A welded box stand, 520 mm square outside with 10 mm walls, carries either a turntable or a robot arm and needs a base; 40 are made a year. Measured from the stand's centre, the seat below is 660 mm square and has M16 threads at (±292, ±292) and (0, ±292), a 20 mm dowel at (-292, 80) and a 16 mm dowel at (292, -80). The second dowel works in a hardened slotted bush, 25 mm outside and 20 long. Ribs outside the walls reach 312 mm from the centre, and a gear wheel 340 mm across must pass up into the stand from below. The drives twist the stand with up to 2.5 kN m and tip it with 2.7 kN m.

The base must locate the stand exactly, yet it is welded to a box that pulls it out of shape. I cut it by laser from 20 mm S235, and drill and ream its holes only on the finished stand.

At 640 mm square it carries the ribs and stays inside the seat. The 470 mm opening lets the wheel through and leaves a ledge of 15 mm inside the walls. Six 17.5 mm holes take the M16 screws; tipping sideways loads the two at one side with at most 2,700 / 0.584 / 2 = 2.3 kN each.

One hole is reamed 20.03 mm for the round dowel and the other 25 mm for the bush, whose full length the plate's thickness holds. The dowels stand 606 mm apart, so the twist puts 4.1 kN on each, or 21 MPa in the thinner one.

The part in build123d (millimetres):

```python
"""Foot plate."""

import math
from typing import NamedTuple
from build123d import *

PITCH = {3: 0.5, 4: 0.7, 5: 0.8, 6: 1, 8: 1.25, 10: 1.5, 12: 1.75, 16: 2}  # ISO 261 coarse
CLEAR = {3: 3.4, 4: 4.5, 5: 5.5, 6: 6.6, 8: 9, 10: 11, 12: 13.5, 16: 17.5}  # ISO 273 medium
PORT = (8, 1, 11)  # for grease, M8 x 1: thread, pitch, depth of the thread
RIVET_NUT = {4: (6, 12, 6), 6: (9, 16, 8), 8: (11, 19, 10), 10: (13, 23, 12)}  # with a flush head: hole, length, length of the thread
BUSH_D = 25
SLIDING = 0.03  # a hole that slides over a dowel is reamed so much over it
UP = (Align.CENTER, Align.CENTER, Align.MIN)
PZ = (0, 0, 1)
SIDES = (-1, 1)
CENTRE = [(0, 0)]


class Holes(NamedTuple):
    """Like holes that go into a plane, against its normal. kind: through, flat, reamed, reamed blind, reamed to the point, tapped, tapped through, port or rivet nut."""
    plane: Plane
    spots: list
    d: float
    depth: float
    kind: str = "through"


def level(z):
    return Plane.XY.offset(z)


def corners(dx, dy, x=0.0, y=0.0):
    return [(x + i * dx / 2, y + j * dy / 2) for i in SIDES for j in SIDES]


def rectangle(x0, y0, x1, y1):
    return [(x0, y0), (x1, y0), (x1, y1), (x0, y1)]


def centred(w, h):
    return rectangle(-w / 2, -h / 2, w / 2, h / 2)


def outline(points, plane=Plane.XY, radius=0.0):
    """A sketch through the points, with rounded corners if a radius is given."""
    with BuildSketch(plane) as sketch:
        with BuildLine():
            Polyline(*points, close=True)
        make_face()
        if radius:
            fillet(sketch.vertices(), radius)
    return sketch.sketch


def rounded_plate(x0, y0, x1, y1, radius, plane=Plane.XY):
    return outline([(x0, y0), (x1, y0), (x1, y1), (x0, y1)], plane, radius)


def round_bar(d, z0, z1, plane=Plane.XY, spots=CENTRE, mode=Mode.ADD):
    with Locations(*[plane.location * Pos(x, y, z0) for x, y in spots]):
        Cylinder(d / 2, z1 - z0, align=UP, mode=mode)


def drill(*groups):
    """Cuts the holes. A blind thread or reamed hole has its drill's run-out under it."""
    for h in groups:
        round_bar(RIVET_NUT[h.d][0] if h.kind == "rivet nut" else h.d, -h.depth, 0, h.plane, h.spots, Mode.SUBTRACT)
        if h.kind == "port":
            round_bar(PORT[0], -PORT[2], 0, h.plane, h.spots, Mode.SUBTRACT)
        if h.kind == "tapped":
            round_bar(tap_drill(h.d), -h.depth - 2 * PITCH[h.d], -h.depth, h.plane, h.spots, Mode.SUBTRACT)
        if h.kind == "reamed blind":
            round_bar(ream_drill(h.d), -h.depth - 1, -h.depth, h.plane, h.spots, Mode.SUBTRACT)


def tap_drill(m):
    return round(m - PITCH[m] + 0.01, 1)


def ream_drill(d):
    return round(d - 0.2, 1) if d < 13 else math.floor(d) - 0.5


SEAT_BOLTS = corners(584, 584) + [(0, -292), (0, 292)]
SEAT_PINS, SEAT_DOWEL = [(s * 292, -s * 80) for s in SIDES], (20, 40)  # a round dowel and one in a slotted bush hold each of pedestal and riser in its place


def plate(points, t, *holes, radius=0.0):
    """A flat piece on z = 0, cut to the points."""
    with BuildPart() as flat:
        extrude(outline(points, radius=radius), amount=t, dir=PZ)
        drill(*holes)
    return flat.part


def through(t, spots, d):
    return Holes(level(t), spots, d, t)


def reamed(t, spots, d):
    return Holes(level(t), spots, d, t, "reamed")


def windowed(points, t, window, *holes, radius=0.0):
    """A flat piece with an opening (x0, y0, x1, y1, corner radius)."""
    with BuildPart() as flat:
        add(plate(points, t, *holes, radius=radius))
        extrude(rounded_plate(*window), amount=t, dir=PZ, mode=Mode.SUBTRACT)
    return flat.part


PEDESTAL = 520
PEDESTAL_FOOT = 640
PLATE_T = 20
FOOT_PLATE_PINS = [reamed(PLATE_T, [spot], d) for spot, d in zip(SEAT_PINS, (SEAT_DOWEL[0] + SLIDING, BUSH_D))]

a = PEDESTAL / 2 - 25

result = windowed(centred(PEDESTAL_FOOT, PEDESTAL_FOOT), PLATE_T, (-a, -a, a, a, 25), through(PLATE_T, SEAT_BOLTS, CLEAR[16]), *FOOT_PLATE_PINS, radius=12)
```
